This beam is the first moving link of a floor-standing patient positioner, 25 a year, and joins two upright axes 1,235 mm apart; heights count from the floor. At axis 1 it stands at 124 mm on a slewing ring (480 mm bore, 24 M16 on 510 mm) and holds a reducer's case at 65 mm (390 mm pilot, 16 M12 on 416 mm) and a motor 160 mm off the axis at 164 mm, while at axis 2 it carries a reducer's foot at 185 mm (340 mm diameter, 12 M16 on 280 mm). Axis 2 loads it with 16 kN m of tilt, 10 kN of weight and 6 kN m of torque, two cable trunks of 16 and 12 mm must pass from axis to axis, and covers leave a radius at axis 1 of 385 mm up to height 135 mm, narrowing to 270 mm at 305 mm, a radius of 330 mm at axis 2 from height 230 mm up, narrowing to 230 mm at 130 mm, and a height of 311 mm midway. Each axis has a stop that must bear its drive's 6 kN m: a block on the base meets a lug under the beam, 350 mm from axis 1, and the beam carries axis 2's block, 254 mm from that axis. A laser scanner hangs under the beam, 615 mm from axis 1.

Tilt and torque together call for a closed box, and the two drives need deep round seats. One sand casting in ductile iron gives both. A weldment would need many rings and plates, and would have to be stress-relieved before machining.

- **Box:** the walls are 10 to 15 mm thick and the box is some 180 mm deep. At the window in its top, the moment is 16 + 10 x 0.545 = 21.5 kN m. With a section modulus of about 0.75 million mm³ that gives under 30 MPa.
- **Pots:** a round pot at each end surrounds the drive. The one at axis 2 lets the reducer stand low inside the beam, which keeps the joint above it low.
- **Cables:** they run inside the box. A 300 x 200 mm window on top gives access to their clips and lets the core out.
- **Machining:** seats face straight up or down, so two set-ups reach them. An 8 mm spigot centres the beam in the slewing ring.
- **Stop lug:** the floor above it is 20 mm thick, upward into the box, from the pot's wall to 60 mm beyond the lug and 60 mm to each side of it. The stop puts 6 / 0.35 = 17 kN on the lug, 48 mm below the middle of a plain 10 mm floor. These 0.8 kN m would bend such a floor round the lug's 42 x 32 mm root with some 350 MPa, over the yield of 320 MPa of EN-GJS-500-7. The thick floor's middle lies 53 mm above the blow, and twice the thickness bears four times the moment: 350 x 53 / 48 / 4 leaves about 100 MPa. At the thick part's edge, some 3.5 times as far from the lug's middle as the root is, the 10 mm floor bears about the same.

The model, in CadQuery:

```python
"""Link beam."""

import math

import cadquery as cq

LINK = 1235  # axis 1 to axis 2
LINK_R1 = 400
LINK_TOP = 420
LINK_CREST = [(-460, 135, 0), (-215, 328, 420), (150, 396, 1100), (680, 332, 520), (905, LINK_TOP, 60), (1700, LINK_TOP, 0)]
RIB_Y = (60, 175)
PITCH = {3: 0.5, 4: 0.7, 5: 0.8, 6: 1, 8: 1.25, 10: 1.5, 12: 1.75, 16: 2, 20: 2.5}
CLEARANCE = {3: 3.4, 4: 4.5, 5: 5.5, 6: 6.6, 8: 9, 10: 11, 12: 13.5, 16: 17.5, 20: 22}
STOCK = 4  # on cast faces that are machined
LEAD = 0.5  # lead-in chamfers
PILOT_PLAY = 0.2
RUN = 0.1  # play of the stop block in its pocket
X = (1, 0, 0)
Z = (0, 0, 1)
NZ = (0, 0, -1)
MOTOR_PILOT = 110
MOTOR_BOLTS = (8, 4, 145, 45)  # bolts: m, count, circle, start
MAIN_CARRIER_D = 340
MAIN_PILOT = 390
MAIN_FLANGE = (45, 75)
MAIN_TOP = 112
MAIN_BORE = 96
CARRIER_BOLTS = (16, 12, 280, 15)
CASE_BOLTS = (12, 16, 416, 11.25)
RING_BORE = 480
RING_SPIGOT = 10
RING_INNER_BOLTS = (16, 24, 510, 7.5)
GREASE_PLUG = 8  # M8, as long as it is wide; a nipple takes its place for the service
SEAL = (90, 110, 12)
CLIP_Y = 18
EARTH_X = 66
ENCODER_BOLTS = (4, 3, 139, 60)
BOARD_HOLES = (92, 64)
TERMINAL_HOLES = (92, 44)
SCANNER_X = 615
SCANNER_D = 104
SCANNER_BOLTS = (5, 3, 90, 0)
RING_Z = 60
STOP, STOP_POCKET, STOP_SCREWS, STOP_PAD, STOP_R = (44, 32, 40), 8, 10, (40, 28, 5), (350, 254)
SEAT_Z = (-10, 185)  # the carriers' feet
SEAT_DEPTH, HUB_R, DECK, JUNCTION_Y = 4, 228, (150, 174), 150
GREASE_PORTS = [(115, 130), (-62, -104)]
TRUNK_ENDS = (-JUNCTION_Y, JUNCTION_Y + 26)  # y of the power and the signal trunk
MODULE = 2
MAIN_CENTRES = MODULE * (140 + 20) / 2  # teeth of the centre wheel and the pinion
BEAM_FOOT, BEAM_TOP, BEAM_PARTING, BEAM_WALL = 124, 305, 200, 10
BEAM_ROWS = [(129, 300, 205), (BEAM_PARTING, 306, 266), (BEAM_TOP + STOCK, 260, 263)]  # z, radius at axis 1 and at axis 2
BEAM_SIDE = [(-320, 110), (817, 110), (1050, 161), (1520, 161), (1520, 320), (490, 320), (110, 232, 200), (-100, 206, 200), (-320, 206)]
BEAM_POTS, BEAM_WINDOW, BEAM_DUCT, BEAM_OUTLET = (275, 236), (690, 300, 200), (130, 212, 64), (975, 130, 90)
POT_CLIP_X = -105
BOX_CLIP = (595, 110)
SKIRT_SCREWS = [(470, 230), (800, 190), (LINK, 182)]
HANGER_ANGLES = (116, 168)
HANGER_R = 290
HANGER_SEAT = 204
BRACKET_ANGLES = (50, 130, 230, 310)
BRACKET_R = (250, 296, 316)
DRAFT = 1.5


def rounding(before, corner, after):
    """Centre, start, middle and end of the arc that rounds a corner (x, y, radius)."""
    radius = corner[2]
    tip = cq.Vector(corner[0], corner[1], 0)
    back = (cq.Vector(before[0], before[1], 0) - tip).normalized()
    ahead = (cq.Vector(after[0], after[1], 0) - tip).normalized()
    half = back.getAngle(ahead) / 2
    across = (back + ahead).normalized()
    centre = tip + across * (radius / math.sin(half))
    reach = radius / math.tan(half)
    return centre, tip + back * reach, centre - across * radius, tip + ahead * reach


def outline(corners, plane="XY"):
    """A closed wire through corners (x, y) or (x, y, radius)."""
    path = cq.Workplane(plane)
    for k, corner in enumerate(corners):
        draw = path.lineTo if k else path.moveTo
        if len(corner) > 2 and corner[2]:
            _, start, middle, end = rounding(corners[k - 1], corner, corners[(k + 1) % len(corners)])
            path = draw(start.x, start.y).threePointArc((middle.x, middle.y), (end.x, end.y))
        else:
            path = draw(corner[0], corner[1])
    return path.close()


def pear(r1, r2, length, z):
    """Two circles, the second at length along x, and their common tangents."""
    sin = (r1 - r2) / length
    cos = math.sqrt(1 - sin * sin)
    return (
        cq.Workplane("XY", origin=(0, 0, z))
        .moveTo(r1 * sin, r1 * cos)
        .threePointArc((-r1, 0), (r1 * sin, -r1 * cos))
        .lineTo(length + r2 * sin, -r2 * cos)
        .threePointArc((length + r2, 0), (length + r2 * sin, r2 * cos))
        .close()
        .val()
    )


def polar(radius, angle, centre=(0, 0)):
    return centre[0] + radius * math.cos(math.radians(angle)), centre[1] + radius * math.sin(math.radians(angle))


def turned(points, angle, centre=(0, 0)):
    """Points measured from a centre, turned about it."""
    cos, sin = math.cos(math.radians(angle)), math.sin(math.radians(angle))
    return [(centre[0] + x * cos - y * sin, centre[1] + x * sin + y * cos) for x, y in points]


def circle_of(bolts, centre=(0, 0)):
    _, count, circle, start = bolts
    return [polar(circle / 2, start + 360 * k / count, centre) for k in range(count)]


def grid(size, centre=(0, 0)):
    return [(centre[0] + i * size[0] / 2, centre[1] + j * size[1] / 2) for i, j in ((1, 1), (-1, -1), (-1, 1), (1, -1))]


def on_z(z, points=((0, 0),)):
    return [(x, y, z) for x, y in points]


def disc(d, z0, z1, centre=(0, 0)):
    return cq.Workplane("XY", origin=(*centre, z0)).circle(d / 2).extrude(z1 - z0)


def slab(x, y, z):
    """A box between pairs of coordinates."""
    return cq.Workplane("XY", origin=(x[0], y[0], z[0])).box(x[1] - x[0], y[1] - y[0], z[1] - z[0], centered=False)


def rounded_block(x, length, width, radius, z0, z1):
    """An upright block on the x axis with round corners."""
    return cq.Workplane("XY", origin=(x, 0, z0)).rect(length, width).extrude(z1 - z0).edges("|Z").fillet(radius)


def spun(profile, at=(0, 0, 0)):
    """Revolves corners (radius, place along the axis)."""
    return outline(profile, "XZ").revolve(360, (0, 0, 0), (0, 1, 0)).translate(at)


def solid_profile(profile):
    """Closes a profile on its axis."""
    return [(0, profile[0][1]), *profile, (0, profile[-1][1])]


def rectangle(x, y, radius=0):
    return [(x[0], y[0], radius), (x[1], y[0], radius), (x[1], y[1], radius), (x[0], y[1], radius)]


def drafted(x, y, radius, z, height, draft=DRAFT):
    """A prism that narrows away from its plane."""
    lean = abs(height) * math.tan(math.radians(draft))
    wires = [
        outline(rectangle((x[0] + inset, x[1] - inset), (y[0] + inset, y[1] - inset), radius - inset),
                cq.Plane((0, 0, at), X, Z)).val()
        for inset, at in ((0, z), (lean, z + height))
    ]
    return cq.Workplane(obj=cq.Solid.makeLoft(wires, True))


def bosses(points, d, height):
    """Cast bosses that hang down; their machined tops lie at the points."""
    root = d / 2 + (height + STOCK) * math.tan(math.radians(DRAFT))
    return cq.Workplane().newObject(
        [cq.Solid.makeCone(root, d / 2, height + STOCK, cq.Vector(x, y, z + height), cq.Vector(*NZ)) for x, y, z in points]
    )


# Each cut is its places, the way it faces, and the profile of what it takes away.


def faced(at, out, d, depth=0, lead=0, core=0):
    """A round face or bore; core: what is left standing."""
    r, over = d / 2, 2 * STOCK
    mouth = [(r, -lead), (r + lead, 0), (r + lead, over)] if lead else [(r, over)]
    return at, out, [(core / 2, over), (core / 2, -depth), (r, -depth), *mouth]


def drilled(at, out, d, depth):
    return at, out, [(0, 1), (0, -depth - 1), (d / 2, -depth - 1), (d / 2, 1)]


def clear(at, out, m, depth):
    return drilled(at, out, CLEARANCE[m], depth)


def pilot(m, depth):
    """Diameter and depth of the drill that goes first."""
    return round(m - PITCH[m] + 0.01, 1), depth + 2 * PITCH[m]


def tapped(at, out, m, depth, blind=True):
    if not blind:
        return drilled(at, out, m, depth)
    d, deep = pilot(m, depth)
    return at, out, [(0, 1), (0, -deep - 0.3 * d), (d / 2, -deep), (d / 2, -depth), (m / 2, -depth), (m / 2, 1)]


def tooling(at, out, depth):
    """Holes by which a heavy piece is bolted to the machine's table."""
    return clear(at, out, 8, depth)


def machine(body, cuts):
    for at, out, profile in cuts.values():
        tool = spun(profile).val()
        places = [cq.Location(cq.Plane(p, X, out)) for p in at]
        body = body.cut(cq.Workplane().newObject([tool.moved(place) for place in places]))
    return body


def link_posts():
    """Under the highest line of the cover's hump over the pot at axis 1."""
    crest = rounding(*LINK_CREST[1:4])[0]
    return [(crest.x, s * RIB_Y[1]) for s in (1, -1)]


HANGER_FOOT = [(HANGER_R, 7), (HANGER_R, -7)]
HANGER_PLACES = [hand * a for hand in (1, -1) for a in HANGER_ANGLES]
BRACKET_FOOT = [(BRACKET_R[0], 10), (BRACKET_R[0], -10)]


def stop_screws(x):
    return [(x - STOP_SCREWS, 0), (x + STOP_SCREWS, 0)]


def hub_cuts(seat):
    """The seats for reducer, motor, seal, encoder and junctions in a hub whose reducer stands at this height."""
    flange, deck, motor = seat + MAIN_FLANGE[1], seat + DECK[1], (MAIN_CENTRES, 0)
    return {
        "case face": faced(on_z(flange), NZ, 2 * HUB_R + 8),
        "case pilot": faced(on_z(flange), NZ, MAIN_PILOT, MAIN_TOP - MAIN_FLANGE[1] + 2, 1),
        "motor pilot": faced(on_z(deck, [motor]), Z, MOTOR_PILOT, 8, LEAD),
        "seal seat": faced(on_z(deck), Z, SEAL[1], SEAL[2], LEAD),
        "case": tapped(on_z(flange, circle_of(CASE_BOLTS)), NZ, 12, 24),
        "motor": tapped(on_z(deck, circle_of(MOTOR_BOLTS, motor)), Z, 8, 16),
        "encoder": tapped(on_z(deck, circle_of(ENCODER_BOLTS)), Z, 4, 10),
        "board": tapped(on_z(deck, grid(BOARD_HOLES, (0, JUNCTION_Y))), Z, 3, 8),
        "earth": tapped(on_z(deck, [(EARTH_X, -JUNCTION_Y)]), Z, 5, 13),
        "terminal": tapped(on_z(deck, grid(TERMINAL_HOLES, (0, -JUNCTION_Y))[:2]), Z, 4, 10),
        "grease": tapped(on_z(deck, GREASE_PORTS), Z, GREASE_PLUG, DECK[1] - DECK[0], False)}


def gear_room(seat, reach=12):
    """The cored room under a deck, with its ways up to the motor and round the cable sleeve."""
    r = MAIN_PILOT / 2 - STOCK
    low, high = seat + DECK[0] - 10, seat + DECK[1] + reach
    return (
        spun([(0, seat + MAIN_FLANGE[1] - reach), (r, seat + MAIN_FLANGE[1] - reach), (r - 2, seat + DECK[0], 4), (0, seat + DECK[0])])
        .union(disc(MAIN_BORE + 2, low, high))
        .union(disc(82, low, high, (MAIN_CENTRES, 0)))
    )


AXIS_2 = (LINK, 0)
POT_FLOOR = SEAT_Z[1] - 25
SKIRT_BOSSES = [(x, s * y) for x, y in SKIRT_SCREWS for s in (1, -1)]
BOX_FLOOR = BEAM_ROWS[0][0] + BEAM_WALL
POT_CLIPS = [(POT_CLIP_X, y - CLIP_Y) for y in TRUNK_ENDS]
BOX_CLIPS = [(BOX_CLIP[0], s * (BOX_CLIP[1] - CLIP_Y)) for s in (-1, 1)]
SCANNER_SCREWS = circle_of(SCANNER_BOLTS, (SCANNER_X, 0))
BEAM_CUTS = {
    "tooling": tooling(on_z(BEAM_FOOT, [(x, s * y) for x, y in ((570, 75), (690, 75), (810, 75), (1335, 165)) for s in (1, -1)]), NZ, 70),
    "deck": faced(on_z(SEAT_Z[0] + DECK[1]), Z, 544),
    "rim": faced(on_z(BEAM_TOP, [AXIS_2]), Z, 650),
    "carrier seat": faced(on_z(SEAT_Z[1] + SEAT_DEPTH, [AXIS_2]), Z, MAIN_CARRIER_D, SEAT_DEPTH, LEAD),
    "ring seat": faced(on_z(BEAM_FOOT - RING_SPIGOT), NZ, 580, RING_SPIGOT, core=RING_BORE - PILOT_PLAY / 2),
    "bolt face": faced(on_z(POT_FLOOR, [AXIS_2]), NZ, 326),
    "skirt bosses": faced(on_z(BEAM_FOOT, SKIRT_BOSSES), NZ, 32),
    "hanger seats": faced(on_z(HANGER_SEAT, [polar(HANGER_R, a) for a in HANGER_PLACES]), Z, 48),
    "scanner pad": faced(on_z(BEAM_FOOT, [(SCANNER_X, 0)]), NZ, SCANNER_D + 12),
    **hub_cuts(SEAT_Z[0]),
    "ring": clear(on_z(SEAT_Z[0] + DECK[1], circle_of(RING_INNER_BOLTS)), Z, 16, SEAT_Z[0] + DECK[1] - BEAM_FOOT),
    "carrier": clear(on_z(POT_FLOOR, circle_of(CARRIER_BOLTS, AXIS_2)), NZ, 16, SEAT_Z[1] - POT_FLOOR),
    "stop": tapped(on_z(BEAM_TOP - STOP_POCKET, stop_screws(LINK - STOP_R[1])), Z, 10, 25),
    "brackets": tapped(on_z(BEAM_TOP, [p for a in BRACKET_ANGLES for p in turned(BRACKET_FOOT, a, AXIS_2)]), Z, 5, 12),
    "posts": tapped(on_z(SEAT_Z[0] + DECK[1], link_posts()), Z, 8, 16),
    "skirt": tapped(on_z(BEAM_FOOT, SKIRT_BOSSES), NZ, 5, 10),
    "hangers": tapped(on_z(HANGER_SEAT, [p for a in HANGER_PLACES for p in turned(HANGER_FOOT, a)]), Z, 5, 12),
    "scanner": clear(on_z(BEAM_FOOT, SCANNER_SCREWS), NZ, 5, BOX_FLOOR - BEAM_FOOT),
    "clip posts": tapped(on_z(SEAT_Z[0] + DECK[1], POT_CLIPS), Z, 8, 16),
    "clips": tapped(on_z(BOX_FLOOR - BEAM_WALL, BOX_CLIPS), NZ, 5, BEAM_WALL, False),
    "scanner lead": drilled(on_z(BEAM_FOOT, [(SCANNER_X, 0)]), NZ, 20, 16)}


def beam_hull(wall=0):
    """The beam's outside, or with wall the room in it."""
    rows = [(z + wall * up, r1 - 1.2 * wall, r2 - 1.2 * wall) for (z, r1, r2), up in zip(BEAM_ROWS, (1, 0, -1.4))]
    side = outline(BEAM_SIDE, "XZ")
    if wall:
        side = side.offset2D(-1.3 * wall, "intersection")
    hull = cq.Solid.makeLoft([pear(r1, r2, LINK, z) for z, r1, r2 in rows], True)
    return cq.Workplane(obj=hull).intersect(side.extrude(LINK_R1, both=True))


def beam_pattern():
    under = BEAM_ROWS[0][0] + 2
    return (
        beam_hull()
        .union(spun(solid_profile([(HUB_R, SEAT_Z[0] + MAIN_FLANGE[1] - STOCK), (HUB_R + 2, BEAM_FOOT - RING_SPIGOT - 8),
                                   (RING_BORE / 2 + STOCK, BEAM_FOOT - STOCK), (284, BEAM_FOOT - STOCK), (288, under)])))
        .union(bosses(on_z(POT_FLOOR, [AXIS_2]), 320, 4))
        .union(bosses(on_z(BEAM_FOOT, SKIRT_BOSSES), 24, 40))
        .union(bosses(on_z(BEAM_FOOT, [(SCANNER_X, 0)]), SCANNER_D + 4, 8))
        .union(drafted((STOP_R[0] - 20, STOP_R[0] + 22), (-16, 16), 4, under, RING_Z + STOP[2] - STOP_PAD[1] - 2 - under))  # stop lug
    )


def beam_rooms():
    """Two pots, the box between them, and the ways for the harness."""
    deck, pot, top = SEAT_Z[0] + DECK[1] + STOCK, SEAT_Z[1] + SEAT_DEPTH, BEAM_TOP + 30
    rooms = beam_hull(BEAM_WALL)
    for x, r in ((0, BEAM_POTS[0] + 24), (LINK, BEAM_POTS[1] + 24)):
        rooms = rooms.cut(disc(2 * r, 0, top, (x, 0)))
    rooms = (
        rooms
        .union(spun([(0, deck), (BEAM_POTS[0], deck, 5), (BEAM_POTS[0] + 3, top), (0, top)]))
        .union(spun([(0, POT_FLOOR - 30), (66, POT_FLOOR - 30), (66, pot), (206, pot, 10), (BEAM_POTS[1], pot + 22, 10),
                     (BEAM_POTS[1] + 2, top), (0, top)], at=(LINK, 0, 0)))
        .cut(slab((LINK - STOP_R[1] - 40, LINK - STOP_R[1] + 21), (-34, 34), (BEAM_TOP - 44, BEAM_TOP + STOCK)))  # metal under the stop block
        .cut(slab((BEAM_POTS[0], STOP_R[0] + 82), (-76, 76), (BEAM_FOOT, BOX_FLOOR + 10)))  # a floor of 20 over the stop lug, to 60 beyond it
    )
    for (x, length, width), z0, z1 in ((BEAM_WINDOW, BEAM_PARTING, top), (BEAM_OUTLET, BEAM_FOOT - 20, 172)):
        rooms = rooms.union(rounded_block(x, length, width, 30, z0, z1))
    y, z, d = BEAM_DUCT
    ducts = cq.Workplane("YZ", origin=(200, 0, 0)).pushPoints([(y, z), (-y, z)]).circle(d / 2).extrude(130)
    return rooms.union(ducts).union(gear_room(SEAT_Z[0], 30))


def make_link_beam():
    beam = machine(beam_pattern().cut(beam_rooms()), BEAM_CUTS)
    # The pocket's walls take the blow; the screws only hold the block down.
    floor = BEAM_TOP - STOP_POCKET
    return beam.cut(rounded_block(LINK - STOP_R[1], STOP[0] + 22, STOP[1] + RUN, 10, floor, BEAM_TOP + 2 * STOCK))


result = make_link_beam()
```
